A ball-screw drive needs an end stop at each end, in case it runs on past its limit switches. The stop surrounds the turning screw, 20 mm in diameter, and must never touch it.

- It is held in a round seat, 35.6 mm in diameter and 6 mm deep, in the end block. The seat's floor is only a ring, round a bore of up to 29 mm.
- The nut arrives 82 mm from the seat's floor. At one end it presents a plain barrel face, 36 mm in diameter. At the other it presents a flange whose screw heads leave a free circle of 37 mm.
- The motor can keep pushing with 3 kN. The first blow is under 10 J, at 250 mm/s.
- There is grease on the screw, and no access without dismantling.

One design serves both ends: 50 a year.

This has to be soft enough to absorb a blow, yet carry 3 kN without crushing, and grease must not harm it. Polyurethane spring tube of 95 Shore A does that. It is stocked at 32 and 40 mm outside, with a narrower bore, so each piece is sawn from the 40 mm size, then turned and bored.

The outside is 36 mm: 0.4 mm of squeeze holds it in the seat without glue, and, until it is squeezed, it passes inside the ring of screw heads. The bore is 24 mm, 2 mm clear of the screw all round. That leaves 565 mm² of section, so 3 kN gives 5.3 MPa. On the ring of the seat's floor, about 335 mm², it gives 9 MPa, which this grade bears too.

With a modulus of about 50 MPa the tube shortens by roughly a tenth, 9 mm. Outside the seat, the wall then thickens from 6 to about 6.3 mm and the bore widens slightly, so it still clears the screw there. The real stiffness is to be measured on a cut length. At 82 mm it meets the nut exactly where asked.

In the seat the outside cannot grow, so the bore narrows instead. Of the 2 mm gap, the squeeze takes about 0.2 mm and 3 kN up to 0.5 mm more. A blow of 10 J on top of that push shortens the tube by about 20 mm, at 7 kN, and still leaves about 0.7 mm. That peak sets the bore: at 22 mm the gap would be only 1 mm to begin with, and could close on the screw.

CAD program (CadQuery, mm):

```python
"""Nut buffer."""

import cadquery as cq

NUT_BUFFER_D = 36
NUT_BUFFER_BORE = 24  # narrows in the seat under load, and must stay clear of the screw
NUT_BUFFER_L = 82

result = (
    cq.Workplane("YZ")
    .circle(NUT_BUFFER_D / 2)
    .circle(NUT_BUFFER_BORE / 2)
    .extrude(NUT_BUFFER_L)
)
```
